Two of these hold a plastic fuel tank down on its tray.

The tank is 330 mm long and 275 mm high, with its edges rounded to 30 mm. It weighs 24 kg full. The straps cross it lengthwise, 90 mm to each side of its middle. The filler neck, 72 mm across, stands on the middle line.

Measured from the tank's centre, the tray has 9 mm holes at ±186 mm for each strap and ends at ±210 mm. M8 bolt heads are 13 mm across.

Rough ground can throw the tank upward at 3 g net. The tank swells a little with warm fuel, and nothing sharp may rub on it. Ten straps a year.

A strip of 3 mm DC01, 30 mm wide, is cut flat and bent four times into a hoop with a foot at each end. Ten a year suit a press brake, and soft steel takes the tight 3 mm bends.

The inside of the hoop matches the tank, 330 × 275 mm. Its square corners stand clear of the tank's 30 mm roundings, so only flat faces touch. The strip's long edges lie on these faces too, and cut square they would rub the plastic. So the strip's edges are rounded by 0.5 mm all round, before bending. At 90 mm from the middle, a strip 30 mm wide passes 39 mm clear of the neck.

At 3 g the load is 24 × 9.81 × 3 = 706 N, or 177 N for each of four legs. That is only 2 MPa of tension. Bending decides the thickness. At the foot, from the leg to the bolt head's edge is 13 mm, so 2.3 Nm bends a section of 45 mm³, about 51 MPa. At the top, from the leg to where the tank's flat begins is 31.5 mm, so 5.6 Nm bends the same section, about 124 MPa.

DC01 can yield at 140 MPa, so 3 mm holds. A 2 mm strip has a section of only 20 mm³ and would see about 275 MPa at the top: at 3 g it could bend for good and leave the tank loose.

Each foot ends 200 mm from the centre, inside the tray, with a 9 mm hole and 4 mm corners.

CAD program (build123d, mm):

```python
"""Tank strap."""

import math
from build123d import *

TANK = (330, 312, 275)
STRAP_FOOT = 21
STRAP_T, STRAP_EDGE_R = 3, 0.5  # the strip's edges lie on the plastic tank, so they are rounded before bending


def outline(corners):
    """A flat face through corners (x, y), or (x, y, radius) where they are rounded."""
    corners = corners[:: 1 if sum(a[0] * b[1] - a[1] * b[0] for a, b in zip(corners, corners[1:] + corners[:1])) > 0 else -1]
    points, parts = [Vector(*c[:2]) for c in corners], []
    for k, p in enumerate(points):
        a, b = (points[k - 1] - p).normalized(), (points[(k + 1) % len(points)] - p).normalized()
        if len(corners[k]) > 2:
            r, half = corners[k][2], math.acos(a.dot(b)) / 2
            parts.append([p + a * (r / math.tan(half)), p + (a + b).normalized() * (r / math.sin(half) - r), p + b * (r / math.tan(half))])
        else:
            parts.append([p])
    edges = []
    for part, following in zip(parts, parts[1:] + parts[:1]):
        edges += [Edge.make_three_point_arc(*part)] if len(part) > 1 else []
        edges += [Edge.make_line(part[-1], following[0])] if (following[0] - part[-1]).length > 1e-6 else []
    return Face(Wire(edges))


def ring(d, bore=0, at=(0, 0)):
    return Pos(*at) * Face(Wire.make_circle(d / 2), [Wire.make_circle(bore / 2)] if bore else [])


def oblong(x0, y0, x1, y1, *r):
    return outline([(x0, y0, *r), (x1, y0, *r), (x1, y1, *r), (x0, y1, *r)])


def pierced(face, drilled=(), windows=()):
    """A flat face less its windows and its holes, which are (diameter, places)."""
    return face.cut(*windows, *[ring(d, at=p) for d, places in drilled for p in places]).face() if drilled or windows else face


def turns_of(path):
    """The angle by which a path turns left at each corner, in radians."""
    ways = [math.atan2(b[1] - a[1], b[0] - a[0]) for a, b in zip(path, path[1:])]
    return ways, [(b - a + math.pi) % math.tau - math.pi for a, b in zip(ways, ways[1:])]


def k_factor(radius, thickness):
    return 0.38 if radius <= thickness else 0.43 if radius <= 3 * thickness else 0.5


def allowance(angle, radius, thickness):
    return math.radians(abs(angle)) * (radius + k_factor(radius, thickness) * thickness)


def unrolled(path, width, thickness, radius):
    """Bends, and the x of the far end, of a strip whose middle follows path (x, z); its first leg lies along +x."""
    x, bends = path[0][0], []
    for a, b, angle in zip(path, path[1:], turns_of(path)[1]):
        back, zone = (radius + thickness / 2) * math.tan(abs(angle) / 2), allowance(math.degrees(angle), radius, thickness)
        x += math.dist(a, b) - back + zone / 2
        bends.append(((x, width / 2), (x, -width / 2), math.degrees(angle)))
        x += zone / 2 - back
    return bends, x + math.dist(*path[-2:])


def folded(flat, thickness, radius, bends):
    """Folds a blank. A bend is (from, to, angle): what lies to its left folds up."""
    zones = []
    for start, end, angle in bends:
        line, zone = Vector(start) - Vector(end), allowance(angle, radius, thickness)
        zones.append((Plane(end, x_dir=(line.Y, -line.X, 0)).location * Pos(-zone / 2, 0), zone, line.length, angle))
    panels = flat.cut(*[at * oblong(0, 0, zone, length) for at, zone, length, _ in zones]).faces()
    panel_at = lambda at: min(range(len(panels)), key=lambda k: panels[k].distance_to(at.position))
    places = {}
    with BuildPart() as piece:
        for at, zone, length, angle in zones:
            parent = places.setdefault(panel_at(at * Pos(-0.2, length / 2)), Pos())
            height = thickness + radius if angle > 0 else -radius
            hinge = Axis((0, 0, height), (0, -angle, 0)).located(parent * at)
            revolve(parent * at * Plane.YZ.location * oblong(0, 0, length, thickness), hinge, abs(angle))
            places[panel_at(at * Pos(zone + 0.2, length / 2))] = parent * at * Pos(0, 0, height) * Rot(0, -angle, 0) * Pos(-zone, 0, -height) * at.inverse()
        for k, place in places.items():
            add(place * Solid.extrude(panels[k], (0, 0, thickness)))
    return piece.part


def strap_blank(length, height):
    """A hoop over a box, with a foot at each side; x runs from the box's middle."""
    x, foot = (length + STRAP_T) / 2, length / 2 + STRAP_FOOT
    bends, end = unrolled([(-foot - 14, 0), (-x, 0), (-x, height), (x, height), (x, 0), (foot + 14, 0)], 30, STRAP_T, STRAP_T)
    return pierced(oblong(-foot - 14, -15, end, 15, 4), [(9, [(-foot, 0), (end - 14, 0)])]), STRAP_T, STRAP_T, bends


def make_tank_strap():
    strap = folded(*strap_blank(*TANK[::2]))
    with BuildPart() as piece:
        add(strap)
        # From the longest edges the rounding runs on round the whole strip
        fillet(piece.edges().group_by(SortBy.LENGTH)[-1], STRAP_EDGE_R)
    return piece.part


result = make_tank_strap()
```
